A panelboard's sheet cover has a window for a three-pole breaker that isn't fitted yet. This part shuts the window from behind until one is.

- Datum: the middle of the cover, on its underside.
- The window runs from x = 85 to 174.5 mm and is 86 mm high, centred on y = 0. A tongue of the cover, 22 mm high, reaches into it from the outer edge to x = 155 mm.
- The cover has 5.6 mm holes for #10-32 screws at x = 75 and 170.5 mm, y = 0. The screws enter from the front.
- The underside is flat and free from x = 65 to 176.2 mm and over y = ±49 mm.
- Live straps lie behind, so a 12 mm finger must not get in. A hand may push with 100 N at the window's edge.
- The part must be earthed to the cover, and no loose piece may fall into the board.
- 3,000 a year, for dry halls at up to 40 °C.

The plate has to overlap the window all round, yet stay on the flat part of the cover. It measures 109 x 94 mm. It overlaps by 4 mm above and below and by 18 mm on the inner side, where the first screw sits. On the outer side it overlaps by only 1.5 mm, because the cover's bend begins just beyond. There the second screw holds it to the tongue.

Both screws lie on the middle line, so a push at the window's upper edge has a lever of 43 mm. Between the two 5 mm holes 99 mm of width is left: 100 x 43 / (99 x 1.5² / 6) = 116 MPa. DC01 sheet of 1.5 mm bears that.

Weld nuts go behind the two holes. They can't drop into the board, and the screws in them also earth the plate to the cover. The cover is painted, so these screws need serrated heads that cut through to its steel; a plain head would rest on the paint.

A flat piece with two holes, 3,000 times a year, needs no die. It is laser-cut and tumbled, gets its nuts, and is then powder-coated with plugs in the holes and nuts. Powder in the threads would jam the screws and spoil the earth connection.

CAD program (build123d, mm):

```python
"""Blank plate. Shuts the spare window from behind; two screws in its weld nuts hold it and bond it to the cover."""

from build123d import *

CORNER_R = 3  # of cut sheet
PLATE_T = 1.5
BLANK_SCREW_X = (75, 170.5)
BLANK_X, BLANK_H, BLANK_HOLE = (67, 176), 94, 5


class Span(BaseSketchObject):
    """A rectangle given by its bounds, with corners of radius r."""

    def __init__(self, x0, x1, y0, y1, r=0, mode=Mode.ADD):
        face = Face.make_rect(abs(x1 - x0), abs(y1 - y0), Plane(((x0 + x1) / 2, (y0 + y1) / 2, 0)))
        super().__init__(face.fillet_2d(r, face.vertices()) if r else face, mode=mode)


with BuildPart() as plate:
    with BuildSketch():
        Span(*BLANK_X, -BLANK_H / 2, BLANK_H / 2, CORNER_R)
        with Locations([(x, 0) for x in BLANK_SCREW_X]):
            Circle(BLANK_HOLE / 2, mode=Mode.SUBTRACT)
    extrude(amount=-PLATE_T)

result = plate.part
```
